A vertical lead screw lifts the head of a soldering machine. One ball bearing locates it, and this part ties that bearing to the machine's column.

From the screw's axis, with z 0 at the part's underside:
- The column's seat is a groove 60 wide, 10.2 high and 1 deep, its floor 25 in front of the axis. At z 5 it has M4 screws from the front at x ±23, reaching 11 past the floor, and a 3 mm dowel at x 10 that stands out 3.
- Bearing 8 × 22 × 7, its upper face at z 10.
- Collars clamp the inner ring from both sides. Each has a nose 11 across and 3 long, then 16 across.
- Thrust is 75 N, up or down. The bearing must come out for service.

Make 300 a year.

Thrust acts both ways, so the outer ring has to be held from below and above. The block is 10 mm of 6061, to suit the column's groove, and is milled with a 22 mm bore, 7 deep. Beneath it a 19 mm hole leaves a ledge 1.5 mm wide and 3 mm thick under the ring, and still clears the 16 mm collar.

From above, two M4 pan-head screws stand 14.2 mm from the axis. Their 8 mm heads lap the ring by 0.8 mm. That is enough for 75 N, and it needs no cover plate or press fit, so the bearing lifts out again. But a bearing of this size may be up to 0.12 mm narrower than its nominal 7. In a bore 7 deep the heads would then land on a plain top and leave the ring loose by as much, and the screw would shift when the thrust turns. So the top has a spot-face 9 mm across and 0.2 deep at each of the two screws: the ring stands 0.08 to 0.2 mm proud of them, and the heads clamp it. The bore stays 7 deep, since a shallower one would lift the bearing above z 10.

The thrust acts 25 mm from the column, a moment of 1.9 N·m. Two M4 screws, in threads 12.5 deep, act 5 mm from the block's edge and so hold it with about 190 N each. A reamed 3 mm hole takes the dowel that places the bearing. The far end stops 17 mm behind the axis, which leaves 6 mm of wall behind the bore.

CAD program (CadQuery, mm):

```python
"""Bearing block."""

import math
import cadquery as cq

BLOCK_Y = 32
SCREW_Y = 78
GUIDE_H = 13
SEAT = 1  # depth of the column's groove
UPRIGHT_W = 60
UPRIGHT_T = 10
UPRIGHT_Y = BLOCK_Y + GUIDE_H - SEAT
SHELF_T = 10
SHELF_SCREWS = 46
SHELF_DOWEL_X = 10
DOWEL_D = 3
DOWEL_L = 8
DOWEL_SEAT = 5
SHELF_ROOT = UPRIGHT_Y + UPRIGHT_T - SEAT - SCREW_Y
B608 = (8, 22, 7, 12.5)
RETAINER_R = 14.2
PITCH = {3: 0.5, 4: 0.7, 5: 0.8, 6: 1}
DRILL_POINT, LEAD_IN = 118, 0.5
BEARING_SHOULDER_D = 19
BEARING_BLOCK_REACH = 17


def either(size):
    return -size / 2, size / 2


def root_hole(x, size, depth, drill_d, drill_depth):
    """A blind hole in the shelf's root, drilled and then tapped or reamed to size."""
    tip = drill_d / 2 / math.tan(math.radians(DRILL_POINT / 2))
    return (
        cq.Workplane("XY", origin=(x, SHELF_ROOT, SHELF_T / 2))
        .polyline([
            (0, 0),
            (size / 2, 0),
            (size / 2, depth),
            (drill_d / 2, depth),
            (drill_d / 2, drill_depth),
            (0, drill_depth + tip),
        ])
        .close()
        .revolve(360, (0, 0, 0), (0, 1, 0))
    )


housing = (
    cq.Workplane("XY", origin=(0, SHELF_ROOT, 0))
    .box(UPRIGHT_W, BEARING_BLOCK_REACH - SHELF_ROOT, SHELF_T, centered=(True, False, False))
    .faces(">Z").workplane(origin=(0, 0, SHELF_T))
    .cboreHole(BEARING_SHOULDER_D, B608[1], B608[2])
    .faces(">Z").edges("%CIRCLE").chamfer(LEAD_IN)
    .edges("|Z and >Y").fillet(8)
)

# retainer screws, spot-faced so that the heads clamp even a bearing 0.12 narrower than nominal
housing = (
    housing.faces(">Z").workplane(origin=(0, 0, SHELF_T))
    .pushPoints([(-RETAINER_R, 0), (RETAINER_R, 0)])
    .cboreHole(4, 9, 0.2)
)

for x in either(SHELF_SCREWS):
    housing = housing.cut(root_hole(x, 4, 12.5, 4 - PITCH[4], 12.5 + 3 * PITCH[4]))

dowel_depth = DOWEL_L - DOWEL_SEAT + 1
housing = housing.cut(root_hole(SHELF_DOWEL_X, DOWEL_D, dowel_depth, DOWEL_D - 0.2, dowel_depth + 1))

result = housing
```
